Liquid resin is cast under vacuum into a plastic outlet box on a motor. It must not run out along the wires, and afterwards water must not run in. Please design the seal.

It lies flat against the inside of the box's roof, where the room is 16.8 × 7.8 mm with corners of about 0.7 mm. Four round wires, each 1.9 mm over the insulation, pass square through it in one row, 4.2 mm apart and centred in the room. The holes in the roof are 2 mm. The seal may take up to 3 mm of height below the roof; the rest is needed for resin. It is pushed in from the open side before the wires are threaded. 30,000 a year.

Every seam here is straight through the thickness, so a flat pad cut from 2 mm NBR sheet is enough, and a steel-rule die makes outline and holes in one stroke.

The pad is 17.2 × 8.6 mm, larger than its room by 0.4 mm in length and 0.8 mm in width. It therefore presses on all four walls and stays put against the roof while the wires are threaded. The holes are 1.5 mm, and the 1.9 mm wires stretch them to a tight grip. Between neighbouring holes 2.7 mm of rubber remains, so they don't tear into each other.

Rubber keeps its volume, so the squeeze makes the pad thicker. Its face of 140.4 mm² is pressed into the 119.3 mm² that walls and wires leave, and its 2 mm grow to about 2.35 mm. That is within the 3 mm allowed and leaves about 0.65 mm of them to the resin.

The part in build123d (millimetres):

```python
"""Outlet seal."""

from build123d import *

OUTLET_R = 1.5
WIRE_PITCH = 4.2
SEAL_W, SEAL_L, SEAL_T, SEAL_HOLE = 17.2, 8.6, 2, 1.5  # squeezed between the wires and the outlet's walls
WIRE_XS = [(1.5 - k) * WIRE_PITCH for k in range(4)]  # V white, W black, U red, earth

with BuildPart() as seal:
    with BuildSketch():
        RectangleRounded(SEAL_W, SEAL_L, OUTLET_R / 2)
    extrude(amount=SEAL_T)
    with Locations(*[(x, 0) for x in WIRE_XS]):
        Hole(SEAL_HOLE / 2)

result = seal.part
```
